Two upright copper busbars at 230 V to each other run down the middle of a panelboard. Insulating supports, 160 mm apart, must hold them off the mounting panel. The datum is the insulating sheet on that panel and the middle between the bars.

- Panel: M5 threads at 43 mm to each side.
- Bars: 25 x 5 mm, inner edges 9.5 mm to each side, backs 32 mm above the sheet. M5 screws come through them from the front, 28 mm to each side.
- Cross links pass in front: stay within 25 mm of the bars' front faces.
- The way over the support's surface from bar to bar must not run straight across.
- A 6 kA fault pushes each bar outward with up to 100 N at a support.
- The bars carry 225 A for hours. The warm joints must stay tight.
- 1,200 a year; any tool must pay for itself.

Warm copper clamped for years would creep into a thermoplastic, so I choose BMC, a glass-filled thermoset. At 1,200 a year it carries a compression mould. Brass M5 inserts, 12 mm long, are moulded in, because the bars' screws need metal threads.

Two round posts, 17 mm at the root, rise 27 mm from a 102 x 20 x 5 mm foot. A fault bends a post with 100 N at the bar's middle, 29.5 mm above the foot: 2.95 N m on 440 mm³, or 7 MPa, before counting the web between the posts.

Each post is cored from below, 8 mm wide and 16 mm deep. Its wall at the root is then 4.5 mm, close to the 5 mm foot and 5.5 mm web, so the part cures evenly.

The web stops 5 mm below the bars. A fin in the middle rises 2 mm past their front faces and breaks the straight way across the surface.

The model, in CadQuery:

```python
"""Bus support. Two cored posts on a foot, tied by a web; the fin between the bars lengthens the creepage path."""

import math

import cadquery as cq

SHEET = 1.5
CLEAR = {4: 4.5, 5: 5.5, 6: 6.6, 8: 9, 10: 11}  # clearance holes by thread
DEPTH = 125
BACK_Y = DEPTH - SHEET
SPACER_LENGTH = 10
STUD_FLANGE = 1.5
PAN_Y = BACK_Y - STUD_FLANGE - SPACER_LENGTH - SHEET
PAD_HEIGHT = 23
BAR_THICK = 5
DROPPER_Y = PAN_Y - PAD_HEIGHT  # back faces of the feed bars, at the main breakers' terminals
CROSS_Y = DROPPER_Y - BAR_THICK
BUS_Y = CROSS_Y - BAR_THICK
LINER = 1
SUPPORT_HEIGHT = PAN_Y - LINER - BUS_Y
SUPPORT_FOOT, SUPPORT_SCREW_X = (102, 20, 5), 43
BOSS_X, BOSS_D, WEB, DRAFT, ROOT_R = 28, 17, 5.5, 1.5, 1
BOSS_CORE_D, BOSS_CORE, FIN_WIDTH, FIN_PROUD = 8, 16, 17, 7
INSERT_D = 8
INSERT_LENGTH = 12

length, width, thick = SUPPORT_FOOT
screws = [(-SUPPORT_SCREW_X, 0), (SUPPORT_SCREW_X, 0)]
posts = [(-BOSS_X, 0), (BOSS_X, 0)]

foot = (
    cq.Workplane("XY")
    .placeSketch(cq.Sketch().rect(length, width).vertices().fillet(4))
    .extrude(thick, taper=DRAFT)
)
# the screw holes widen upwards, with the draw
screw_r = CLEAR[5] / 2
screw_hole = cq.Solid.makeCone(
    screw_r, screw_r + thick * math.tan(math.radians(DRAFT)), thick
)
foot = foot.cut(
    cq.Workplane("XY").pushPoints(screws).eachpoint(lambda loc: screw_hole.moved(loc), True)
)

bosses = (
    cq.Workplane("XY")
    .pushPoints(posts)
    .circle(BOSS_D / 2)
    .extrude(SUPPORT_HEIGHT, taper=DRAFT)
)
web = (
    cq.Workplane("XY")
    .rect(2 * BOSS_X, WEB)
    .extrude(SUPPORT_HEIGHT - BAR_THICK, taper=DRAFT)
)
fin = (
    cq.Workplane("XY")
    .placeSketch(cq.Sketch().rect(WEB, FIN_WIDTH).vertices().fillet(2))
    .extrude(SUPPORT_HEIGHT + FIN_PROUD, taper=DRAFT)
)
support = foot.union(bosses).union(web).union(fin)

# root of the posts, web and fin on the foot
support = support.edges(
    cq.selectors.BoxSelector(
        (-SUPPORT_SCREW_X + 4, -width / 2 + 0.5, thick - 0.1),
        (SUPPORT_SCREW_X - 4, width / 2 - 0.5, thick + 0.1),
    )
).fillet(ROOT_R)

cores = (
    cq.Workplane("XY")
    .pushPoints(posts)
    .circle(BOSS_CORE_D / 2)
    .extrude(BOSS_CORE, taper=DRAFT)
)
inserts = (
    cq.Workplane("XY", origin=(0, 0, SUPPORT_HEIGHT))
    .pushPoints(posts)
    .circle(INSERT_D / 2)
    .extrude(-INSERT_LENGTH)
)

result = support.cut(cores).cut(inserts)
```
